The cap closes the lower end of an air gripper's cylinder. Its underside, the datum, rests on a 21 × 1 mm internal circlip; above it the body's 21 mm seat is 4.0 mm deep, then steps in to a 20 mm bore. A 1.2 mm air hole in the bore wall, centred 5.0 mm above the datum, must stay open. At the end of each closing stroke a 9.9 mm elastic bumper comes down on the axis to 5.13 mm above the datum, and the cap must squeeze it by about 0.2 mm. Air at 0.6 MPa presses the cap on its circlip with 208 N, and 20,000 caps are needed a year.

The disc is 20.9 mm in diameter and 3.8 mm thick, which leaves 0.2 mm of end play for the circlip to snap in. Its top lies below the air hole, whose lower edge is at 4.4 mm.

The bumper needs a higher face, so a 12 mm boss rises 1.55 mm to 5.35 mm and squeezes it by 0.22 mm. Between boss and bore a ring 4 mm wide stays free for the air.

An 18 × 1.5 mm O-ring seals the seat. Its groove floor at 18.6 mm leaves (21 − 18.6) / 2 = 1.2 mm for the cord, a squeeze of 20%, which suits a seal that stands still.

The cap is turned from 6061-T6 bar, faced where it bears on the circlip, and anodised.

The model, in FreeCAD:

```python
"""End cap."""

import FreeCAD as App
import Part
from FreeCAD import Vector

SMALL_EDGE = 0.2
RECESS_D = 21
CAP_GROOVE_D = 18.6
CAP_GROOVE_W = 2
CAP_D = RECESS_D - 0.1
CAP_L = 3.8
CAP_SEAL_Z = 0.9
CAP_BOSS_D, CAP_BOSS_L = 12, 1.55  # the bumper lands 0.22 early, which is what it gives at 0.5 MPa


def round_step(d, z, length):
    """A diameter on the z axis, from z upward."""
    return Part.makeCylinder(d / 2, length, Vector(0, 0, z))


def ring(inner_d, outer_d, z, width):
    """A groove or ring about the z axis."""
    return round_step(outer_d, z, width).cut(round_step(inner_d, z, width))


def rims(part, d, *heights):
    """The circular edges of diameter d at these heights."""
    return [e for e in part.Edges if isinstance(e.Curve, Part.Circle)
            and abs(2 * e.Curve.Radius - d) < 1e-4 and any(abs(e.Curve.Center.z - z) < 1e-4 for z in heights)]


cap = round_step(CAP_D, 0, CAP_L)
cap = cap.fuse(round_step(CAP_BOSS_D, CAP_L, CAP_BOSS_L)).removeSplitter()
cap = cap.makeChamfer(SMALL_EDGE, rims(cap, CAP_D, 0, CAP_L) + rims(cap, CAP_BOSS_D, CAP_L + CAP_BOSS_L))
cap = cap.cut(ring(CAP_GROOVE_D, RECESS_D, CAP_SEAL_Z, CAP_GROOVE_W))

result = cap
Part.show(result)
```
